This tray is glued to the floor of a drone's battery bay and holds a 550 g pack, 47 mm wide. The bay is 62 mm wide, but its front 14 mm narrow to 60.8 mm. Up to 164 mm of length is free. 300 a year.

Measured aft from the tray's front edge, on the centreline:
- Two straps, 20 mm wide, pass under the tray at 32 and 90 mm, and must hug the pack's sides.
- A stop behind the pack has two 4 mm pegs, 12 mm each side, and a foot 36 mm wide that starts 8 mm ahead of them. The pegs must fit at 118.7 mm and at three more places, 8 mm apart, to trim the balance.
- Rubber strips, 8 mm wide and 1 mm thick, are glued on top, 17.5 mm each side. They end at 116 mm.
- The launch hook below has a 5 mm peg at 156 mm. It takes up to half of a 130 N forward pull.

At launch the drone accelerates at up to 50 m/s².

Foam cannot hold pegs, and plywood can, at little weight. I use 2 mm birch, laser-cut, because every feature is a plain outline.

The tray is 60 x 162 mm. At each strap it narrows to 47 mm, the pack's own width, over a length of 24 mm. The strap then runs straight up the pack's sides and cannot wander.

At launch the pack pushes back on its stop with 0.55 × 50 = 28 N, or 14 N a peg. On 4 x 2 mm of wood that is 1.7 MPa. The stop's holes are 4.4 mm, in two rows of four, so it lifts out by hand. In the foremost place its foot starts at 110.7 mm and would stand on the last 5 mm of the rubber strips, so I ask the strips' designer to take 6 mm off their rear ends. They then end at 110 mm, 0.7 mm ahead of the foot, and the tray needs no change for it.

The hook's peg brings 65 N onto 5 x 2 mm, or 6.5 MPa. It pulls forward, into the length of the tray, so the 3.4 mm of wood behind its hole is not loaded.

A window of 24 x 34 mm between the straps saves a gram and stays clear of the rubber strips.

The model, in FreeCAD:

```python
"""Battery tray. With two rows of holes for the battery's stop, and one for a peg of the hook.

y runs aft, and the tray's front edge lies at y = -336.
"""

import FreeCAD as App
import Part
from FreeCAD import Vector

SIDES = (1, -1)  # right, left
FIT = 0.1  # glue line, a side
NOSE_Y = -338
TUNNEL_Y = -365
HOOK_Y = -164
HOOK_PEGS = (-16, 14)
HOOK_PEG_D = 5
TRAY_T = 2
TRAY_W = 60
BATTERY = (47, 139, 42)
TRIM_STEP = 8  # from its usual place, BATTERY_Y, the pack goes one step forward or two aft; each moves the balance 2 mm
BATTERY_Y = TUNNEL_Y + TRIM_STEP + 0.5 + BATTERY[1] / 2
STRAPS = (-304, -246)
STRAP_W = 20
BATTERY_TRAY_Y = (NOSE_Y + 2, -174)
BATTERY_STOP_Y, STOP_PEG_D = BATTERY_Y + BATTERY[1] / 2 + 0.2, 4
STOP_PEG = (12, BATTERY_STOP_Y + 8)
STOP_HOLES = [(STOP_PEG[0], STOP_PEG[1] + TRIM_STEP * k) for k in range(-1, 3)]


def patch(x0, x1, y0, y1, radius):
    box = Part.makeBox(x1 - x0, y1 - y0, TRAY_T, Vector(x0, y0, 0))
    upright = [e for e in box.Edges if abs(e.CenterOfMass.z - TRAY_T / 2) < 0.01]
    return box.makeFillet(radius, upright)


def tray(ends, straps):
    """With a waist for each strap."""
    x = BATTERY[0] / 2 + 6
    h = STRAP_W / 2 + 2
    waists = [patch(s * x - 6, s * x + 6, y - h, y + h, 1.5) for s in SIDES for y in straps]
    return patch(-TRAY_W / 2, TRAY_W / 2, *ends, 4).cut(waists)


holes = [patch(-12, 12, STRAPS[0] + STRAP_W / 2 + 2, STRAPS[1] - STRAP_W / 2 - 2, 6)]
for s in SIDES:
    for x, y in STOP_HOLES:
        holes.append(Part.makeCylinder(STOP_PEG_D / 2 + 0.2, TRAY_T, Vector(s * x, y, 0)))
holes.append(Part.makeCylinder(HOOK_PEG_D / 2 + FIT, TRAY_T, Vector(0, HOOK_Y + HOOK_PEGS[0], 0)))

result = tray(BATTERY_TRAY_Y, STRAPS).cut(holes)
Part.show(result)
```
